A multirotor's arms plug into its hub. This part receives an arm whose rotor turns clockwise. Datum: the hub's outer face, z outward; angles run anticlockwise from straight down, seen from outside.

- Hub wall: 3 mm thick, 43 mm bore, four M3 threads on a 25 mm radius at 45 degrees, reached from outside.
- Arm spigot: 37.96 mm diameter, nose at z = -32; 41.96 mm over its last 6 mm; its 54 mm collar seats at z = 8.
- Its two 4 mm key pins, on a 16 mm radius at 270 and 60 degrees, reach z = -50. Arms of the other sense have theirs at 270 and 150 and must not enter.
- Connector behind the nose: 20 mm body, 26 mm flange 1.2 mm thick, 1.9 mm peg 12 mm out at 90 degrees.
- An M4 lock screw enters from above at z = 4.5.
- A leg bracket's top lies 27 mm below the axis.
- Load: 12.8 N m bending.
- 200 a year.

Nearly every surface is round about the spigot's axis, so I turn it from 6061 and then mill and drill the flange. The bore is 38 mm, 0.04 mm over the spigot, and opens to 42 mm for the thicker end. The tube's wall is 1 mm.

A floor at z = -35 leaves 3 mm behind the nose for the connector's flanges. It has two 4.1 mm holes at 270 and 60 degrees. Pins set at 270 and 150 are 120 degrees apart instead of 150, so at least one of them meets solid floor at any roll.

The flange is 56 mm across and 8 mm thick. Open pockets leave 3 mm under the four screws, whose heads sink below the collar. Thrust lifts the arm and pulls at the lower screws. If these two took all the bending about the upper flat, each would carry 12.8 / (2 x 0.0445) = 144 N.

Flats 26.8 mm from the axis clear the leg bracket by 0.2 mm below, and give the lock screw's drill a square start above.

The part in FreeCAD (millimetres):

```python
"""Clockwise arm socket."""

import math
import FreeCAD as App
import Part
from FreeCAD import Vector


def circle_of(count, radius, start=0):
    """Points evenly round a circle, the first at the angle start."""
    turns = [math.radians(start + 360 * k / count) for k in range(count)]
    return [(radius * math.cos(a), radius * math.sin(a)) for a in turns]


def turned_by(angle, x, y):
    c, s = math.cos(math.radians(angle)), math.sin(math.radians(angle))
    return (x * c - y * s, x * s + y * c)


CLEAR = {2: 2.2, 2.2: 2.5, 2.5: 2.8, 2.9: 3.3, 3: 3.4, 4: 4.5}
SPIGOT_D = 38
SPIGOT_L = 40
LAND_D, LAND_L, ROOT_FLOOR = 42, 6, 1.5  # the spigot is thicker under the lock screw
SOCKET_FLANGE_D, SOCKET_FLANGE_T, SOCKET_PILOT_D, SOCKET_FLAT = 56, 8, 43, 26.8
SOCKET_SCREW_R, SOCKET_EAR_T, SOCKET_NOTCH = 25, 3, 6  # its screws go in from outside
SOCKET_SCREWS = circle_of(4, SOCKET_SCREW_R, 45)
CONNECTOR_D, CONNECTOR_GAP, CONNECTOR_PEG = 20, 3, (0, 12)
KEY_HOLE = 4.1
KEY_R = 16
KEY_ANGLES = {1: (270, 150), -1: (270, 60)}
KEYS = {sense: [turned_by(a, KEY_R, 0) for a in angles] for sense, angles in KEY_ANGLES.items()}
SOCKET_FLOOR = SOCKET_FLANGE_T - SPIGOT_L - CONNECTOR_GAP
SOCKET_STEP = SOCKET_FLANGE_T - LAND_L - 0.5
SOCKET_OUT = [(SPIGOT_D + 2, SOCKET_FLOOR - ROOT_FLOOR, 0.5), (SPIGOT_D + 2, -5), (SOCKET_PILOT_D - 0.05, -3.5), (SOCKET_PILOT_D - 0.05, 0),
              (SOCKET_FLANGE_D, 0, 0.3), (SOCKET_FLANGE_D, SOCKET_FLANGE_T, 0.6)]
SOCKET_IN = [(CONNECTOR_D, SOCKET_FLOOR - ROOT_FLOOR), (CONNECTOR_D, SOCKET_FLOOR, 0.3), (SPIGOT_D, SOCKET_FLOOR), (SPIGOT_D, SOCKET_STEP, 1),
             (LAND_D, SOCKET_STEP), (LAND_D, SOCKET_FLANGE_T, 0.5)]
LOCK_Z = 3.5


def chamfered(points, faces=True):
    """(radius, z) along a turned surface given as (diameter, z[, chamfer]); faces: outward, or inward for a bore."""
    way = -1 if faces else 1
    line = [(p[0] / 2, p[1]) for p in points]
    line = [(line[0][0] + way * 9, line[0][1]), *line, (line[-1][0] + way * 9, line[-1][1])]
    out = []
    for before, here, after, given in zip(line, line[1:], line[2:], points):
        if len(given) < 3:
            out.append(here)
            continue
        for other in (before, after):
            share = given[2] / math.dist(here, other)
            out.append(tuple(h + (o - h) * share for h, o in zip(here, other)))
    return out


def half_section(outside, inside):
    """The section of a turned piece about z."""
    outer = chamfered(outside)
    inner = chamfered(inside, faces=False)
    points = [Vector(r, 0, z) for r, z in [*outer, *reversed(inner)]]
    return Part.Face(Part.makePolygon(points + points[:1]))


def socket_notches():
    r = SOCKET_NOTCH / 2
    x1, x2 = SOCKET_SCREW_R, SOCKET_SCREW_R + 8
    z = SOCKET_EAR_T
    slot = Part.Wire([
        Part.LineSegment(Vector(x1, -r, z), Vector(x2, -r, z)).toShape(),
        Part.Arc(Vector(x2, -r, z), Vector(x2 + r, 0, z), Vector(x2, r, z)).toShape(),
        Part.LineSegment(Vector(x2, r, z), Vector(x1, r, z)).toShape(),
        Part.Arc(Vector(x1, r, z), Vector(x1 - r, 0, z), Vector(x1, -r, z)).toShape(),
    ])
    notch = Part.Face(slot).extrude(Vector(0, 0, SOCKET_FLANGE_T))
    count = len(SOCKET_SCREWS)
    return [notch.rotated(Vector(0, 0, 0), Vector(0, 0, 1), 45 + 360 * k / count) for k in range(count)]


LOCK_PLACE = Vector(-SOCKET_FLAT, 0, SOCKET_FLANGE_T - LOCK_Z)
sense = -1

socket = half_section(SOCKET_OUT, SOCKET_IN).revolve(Vector(0, 0, 0), Vector(0, 0, 1), 360)

cuts = socket_notches()
for x, y in SOCKET_SCREWS:
    cuts.append(Part.makeCylinder(CLEAR[3] / 2, SOCKET_EAR_T, Vector(x, y, 0)))
cuts.append(Part.makeCylinder(1, ROOT_FLOOR, Vector(*CONNECTOR_PEG, SOCKET_FLOOR - ROOT_FLOOR)))
for x, y in KEYS[sense]:
    cuts.append(Part.makeCylinder(KEY_HOLE / 2, ROOT_FLOOR, Vector(x, y, SOCKET_FLOOR - ROOT_FLOOR)))
for x in (SOCKET_FLAT, -SOCKET_FLAT - 2):  # flats that clear the leg and start the lock screw's drill
    cuts.append(Part.makeBox(2, 20, 20, Vector(x, -10, SOCKET_FLANGE_T / 2 - 10)))
cuts.append(Part.makeCylinder(2, 10, LOCK_PLACE, Vector(1, 0, 0)))

for tool in cuts:
    socket = socket.cut(tool)

result = socket.removeSplitter()
Part.show(result)
```
